- Closes the front of a pipe crawler's body and carries its rotating scanner.
- Datum: the scanner's axis, with y = 0 on the scanner's mounting face.
- Scanner: a spigot 59.97 mm across and 12 mm long, and six M6 threads on an 80 mm circle, the first level with the axis. Its 52 mm gearmotor passes backward, 64.5 mm below the axis.
- Body cheeks: 12 mm plates with inner faces at x = ±101, from z = −38 to 68. Each has 5.5 mm holes at z −15, 15 and 45, and 6 mm dowel holes at z −29 and 59, all at y = −6. The dowel holes are reamed through cheek and wall together, once the screws are tight.
- Worst load: a sensor shoe caught in the pipe pushes with 1.2 kN along the axis, 403 mm out.
- Damp pipe air; six a year.

The worst load is a moment, 1.2 kN x 0.403 m = 484 N m, and the wall must pass it from a small flange to two thin cheeks. A 12 mm 6061 plate gives the full length of the spigot a seat, and its edges are thick enough for the cheeks' threads and dowels.

The outline is laser cut, with 1 mm to spare on each side edge. The side edges are then milled to 202 mm across, because the cheeks seat on them, and the 60 mm pilot is finished on the mill, because it centres the scanner.

Six clearance holes take the M6 screws. Each side edge has three M5 threads, which clamp, and two dowel holes, which carry. The dowels' middle lies 15 mm above the scanner's axis, so a shoe caught below loads them most, with 1.2 kN x 0.418 m = 502 N m. Each cheek takes half: 251 N m over 88 mm plus a quarter of the push is 3.15 kN on a lower dowel, or 66 MPa with 8 mm of dowel in the 10 mm deep hole.

The motor passes through a 54 mm hole, with a 7.5 mm web left up to the pilot. The plate bellies down around it and leaves 13 mm below.

The part in OpenSCAD (millimetres):

```openscad
// Front wall.

$fn = 96;
eps = 0.01;

PITCH = 0.8;      // M5
CLEARANCE = 6.6;  // M6
LEAD_IN = 0.5;
DECK_X = 101;
DOWEL = [6, 20];
BOX_Z = [220, 354];
CHEEK_T = 12;
FRONT_WALL_DOWEL_Z = [229, 317];
FRONT_WALL_SCREW_Z = [243, 273, 303];
SCANNER_Z = 258;  // in the crawler's frame, like BOX_Z and the FRONT_WALL heights; the part itself is drawn from the scanner's axis
SCAN_MODULE = 1.5;
SCAN_TEETH = 66;
SCAN_PINION_TEETH = 20;
SCAN_MOTOR_Z = -SCAN_MODULE * (SCAN_TEETH + SCAN_PINION_TEETH) / 2;
SCAN_MOTOR_D = 52;
SCAN_PILOT = 60;
SCAN_MOUNT = [for (k = [0:5]) 40 * [cos(60 * k), sin(60 * k)]];  // module flange: 60 H7/g6 pilot, six M6

low = BOX_Z[0] - SCANNER_Z;
high = 326 - SCANNER_Z;
bottom = SCAN_MOTOR_Z - 40;

// The holes go down from z = 0.
module hole(d, depth) {
    translate([0, 0, -depth])
        cylinder(d = d, h = depth + eps);
}

// A reamed or bored hole with its lead-in.
module seat(d, depth) {
    hole(d, depth);
    translate([0, 0, -LEAD_IN])
        cylinder(r1 = d / 2, r2 = d / 2 + LEAD_IN + eps, h = LEAD_IN + eps);
}

module tapped(d, depth) {
    hole(d, depth);
    hole(d - PITCH, depth + 2 * PITCH);
}

// Takes the end of a dowel that comes through a 12 mm plate.
module dowel_hole() {
    seat(DOWEL[0], DOWEL[1] - 10);
}

// Places on the front face and on the two side faces.
module on_front(x, z) {
    translate([x, 0, z])
        rotate([-90, 0, 0])
            children();
}

module on_side(side, z) {
    translate([side * DECK_X, -CHEEK_T / 2, z])
        rotate([0, side * 90, 0])
            children();
}

// The motor's lobe; its flanks run on into the plate up to the scanner's axis.
module lobe() {
    top_x = 76 - low * (76 - 40) / (low - bottom);
    offset(r = 12)
        offset(delta = -12)
            polygon([[-40, bottom], [40, bottom], [top_x, 0], [-top_x, 0]]);
}

module profile() {
    offset(r = -10)
        offset(delta = 10)
            union() {
                translate([-DECK_X, low])
                    square([2 * DECK_X, high - low]);
                lobe();
            }
}

// The scanner's flange.
module front_wall() {
    difference() {
        rotate([90, 0, 0])
            linear_extrude(CHEEK_T)
                profile();

        on_front(0, 0) seat(SCAN_PILOT, CHEEK_T + eps);
        on_front(0, SCAN_MOTOR_Z) hole(SCAN_MOTOR_D + 2, CHEEK_T + eps);
        for (p = SCAN_MOUNT)
            on_front(p[0], p[1]) hole(CLEARANCE, CHEEK_T + eps);

        for (side = [1, -1]) {
            for (z = FRONT_WALL_SCREW_Z)
                on_side(side, z - SCANNER_Z) tapped(5, 10);
            for (z = FRONT_WALL_DOWEL_Z)
                on_side(side, z - SCANNER_Z) dowel_hole();
        }
    }
}

front_wall();
```
